We need a closure for the open side of a robot's shoulder hood, which also holds hood and cables. 3,000 a year; spatter and dust outside, light loads.

Datum: x from the turning axis, z from the arm's foot, s from the turret's seat face toward the hood.

- Turret: M5 threads at (56, 345), (56, 410), (62, 465). M4 screws arrive from behind at (−98, 331) and (−58, 331), reaching s = 4. Casting fills x above 72, and its deck ends at z = 316, below the plate.
- Hood, inner faces at s = 0: top z = 550, x −128 to 25; rear, 3 mm inside the line (−166, 510) to (−158, 306); slants, 3 mm inside the lines (25, 553) to (72, 534) and (−128, 553) to (−166, 510). All lean inward 2° as s grows. Their M4 screws sit at s = 13: top x = −5.6 and −97.4, rear z = 408.
- Cables leave a 48 mm pipe mouth at x = 0, s = 20, z = 320, and cross to the outside near (−50, 505), up to 17 mm thick. A rubber U-strip for 4 mm sheet, 1.5 mm thick, guards them from cut edges.
- M4 clip screws: (15.5, 460) hood side, (−101.5, 430) outside.

The plate has to offer threads in two directions: flat for clips and turret, and edgewise for the hood. One sheet with two bent flanges does both. I use 4 mm DC01, laser-cut, bent, tapped and painted. M4 gets 4 mm of thread in it, over five turns, so there are no loose nuts inside a closed hood.

The flanges run along the top and the rear, stand 26 mm high and put the hood's screws at mid-height. They are bent to the hood's 2° lean, so its wall lies flat on them and isn't pulled out of shape.

A window of 90 × 54 mm with 20 mm corners lets the cables cross to the outside. The pipe's bore reaches past the plate's plane, so the lower edge has a notch 76 mm wide and 54 mm high over its mouth; the cables have room to twist there, but one that lies on the outer side of the bore leans on the notch's top edge. So the rubber strip goes along the middle 50 mm of that edge, and all round the window. The plate stops about 3 mm short of the casting at the side, and 2 mm above its deck.

The plate also has to keep spatter out. Along the hood's two slanting walls it has no flange, and a sheet drawn in as far as at the bends would leave a slot 13 mm wide there. So the flat sheet reaches 12 mm further out along both slants, to 1 mm from the hood, with a relief cut 2 to 5 mm wide beside each bend. Its lower edge lies at z = 318, as one at 322 would leave 6 mm open above the deck where no casting stands behind it. Silicone adhesive fills the relief cuts and the gaps to the casting, so that only the 1 mm along the slants stays open.

Window and notch would let spatter in round the cables. A cover of silicone-coated glass cloth goes over both on the outside once the cables are in, slit for them and loose over the pipe's mouth. The same adhesive holds its edges to plate and casting. All this is done before the hood goes on, and a changed cable needs a new cloth.

The model, in CadQuery:

```python
"""Back plate. x and z are the brief's; s runs along +y, and the turret's seat face (s = 0) lies at y = -20."""

import math
import cadquery as cq

HOOD_DRAFT = 2
M4, M5_CLEARANCE = 4, 5.5
CLIP_REACH = 8

TRUNK = 15
ARM_TRUNK = 17
HOOD_RIM = cq.Plane((0, -20, 0), (1, 0, 0), (0, -1, 0))
HOOD_SIDE = [(-158, 306), (66, 306), (104, 268), (160, 274), (243, 382), (243, 534), (72, 534), (25, 553), (-128, 553), (-166, 510)]
HOOD_ROUND, HOOD_WALL = 16, 3
HOOD_LIP_HIGH = 26
HOOD_LIP_SCREWS = [(7, 0.2), (7, 0.8), (9, 0.5)]  # side of the outline, place along it
COLLAR_BACK = 72  # the x where the turret's casting beside the plate begins
THICK, INSET, FLANGES = 4, HOOD_ROUND, (7, 9)
REACH = 12  # further out along the hood's slants
RELIEF = 3  # cut beside each bend
FOOT, FOOT_TOP, FOOT_WIDTH, FOOT_ROUND = 318, 372, 76, 12
BACK_PLATE_SCREWS = [(56, 345), (56, 410), (62, 465)]
RIB_SCREWS = [(-98, 331), (-58, 331)]
CLIP_SCREWS = [(TRUNK / 2 + CLIP_REACH, 460), (-85 - ARM_TRUNK / 2 - CLIP_REACH, 430)]


def inward(side):
    """The direction into the hood's outline, square to a side."""
    a, b = (cq.Vector(*HOOD_SIDE[k % len(HOOD_SIDE)]) for k in (side, side + 1))
    along = (b - a).normalized()
    return cq.Vector(-along.y, along.x)


def corner(k, inset):
    """A corner of the hood's outline, drawn in by inset."""
    m, n = inward(k - 1), inward(k)
    return cq.Vector(*HOOD_SIDE[k]) + (m + n) * (inset / (1 + m.dot(n)))


BACK_PLATE_RIM = [corner(k, INSET) for k in range(len(HOOD_SIDE))]
high, low = BACK_PLATE_RIM[9], BACK_PLATE_RIM[0]
BACK_PLATE_RIM.append(high + (low - high) * ((FOOT - high.y) / (low.y - high.y)))  # the rear flange runs down to the foot


def slant_edge(side):
    """The sheet's edge along a slant of the hood, where it has no flange, with a relief cut beside each bend."""
    near, far = BACK_PLATE_RIM[side:side + 2]
    cut = (far - near).normalized() * RELIEF
    n = inward(side)
    if side - 1 in FLANGES:
        first = near - (inward(side - 1) + n).normalized() * REACH
        begin = [near, near + cut, first, near - n * REACH]
    else:  # the hood's outline is hollow at this corner
        begin = [near, corner(side, -HOOD_ROUND) + n * (HOOD_ROUND + INSET - REACH)]
    last = far - (n + inward(side + 1)).normalized() * REACH
    return [*begin, far - n * REACH, last, far - cut, far]


foot = (
    cq.Workplane(HOOD_RIM)
    .center(0, FOOT)
    .rect(FOOT_WIDTH, 2 * (FOOT_TOP - FOOT))
    .extrude(-THICK)
    .edges("|Y")
    .fillet(FOOT_ROUND)
)
# glass cloth, which isn't drawn, covers it and the notch
cable_hole = (
    cq.Workplane(HOOD_RIM)
    .center(-50, 505)
    .rect(90, 54)
    .extrude(-THICK)
    .edges("|Y")
    .fillet(20)
)

plate = (
    cq.Workplane(HOOD_RIM)
    .polyline([(COLLAR_BACK - 3, FOOT), *slant_edge(6), *slant_edge(8), BACK_PLATE_RIM[10]])
    .close()
    .extrude(-THICK)
    .cut(foot)
    .cut(cable_hole)
)
plate = plate.cut(cq.Workplane(HOOD_RIM).pushPoints(BACK_PLATE_SCREWS).circle(M5_CLEARANCE / 2).extrude(-THICK))
plate = plate.cut(cq.Workplane(HOOD_RIM).pushPoints(RIB_SCREWS + CLIP_SCREWS).circle(M4 / 2).extrude(-THICK))

t, lean = THICK, math.tan(math.radians(HOOD_DRAFT))


def face(inset, up):
    return (inset + up * lean - INSET, up)


outer_bend, inner_bend = face(HOOD_WALL, 0), face(HOOD_WALL + t, t)
section = [(2, 0), outer_bend, face(HOOD_WALL, HOOD_LIP_HIGH), face(HOOD_WALL + t, HOOD_LIP_HIGH), inner_bend, (2, t)]

for side in FLANGES:
    a, b = (HOOD_RIM.toWorldCoords(p) for p in BACK_PLATE_RIM[side:side + 2])
    length = (a - b).Length
    plane = cq.Plane(b, HOOD_RIM.zDir.cross(b - a), a - b)
    flange = cq.Workplane(plane).polyline(section).close().extrude(length)
    for bend, radius in ((outer_bend, 2 * t), (inner_bend, t)):
        middle = plane.toWorldCoords((*bend, length / 2)).toTuple()
        flange = flange.edges(cq.selectors.NearestToPointSelector(middle)).fillet(radius)
    plate = plate.union(flange)

# screws through the shoulder hood's wall into the lip
for side, along in HOOD_LIP_SCREWS:
    a, b = (HOOD_RIM.toWorldCoords(HOOD_SIDE[k % len(HOOD_SIDE)]) for k in (side, side + 1))
    wall = cq.Plane(a + (b - a) * along, b - a, (b - a).cross(HOOD_RIM.zDir))
    plate = plate.cut(
        cq.Workplane(wall)
        .transformed(rotate=(HOOD_DRAFT, 0, 0))
        .moveTo(0, -HOOD_LIP_HIGH / 2)
        .circle(M4 / 2)
        .extrude(-HOOD_WALL - 2 * t)
    )

result = plate
```
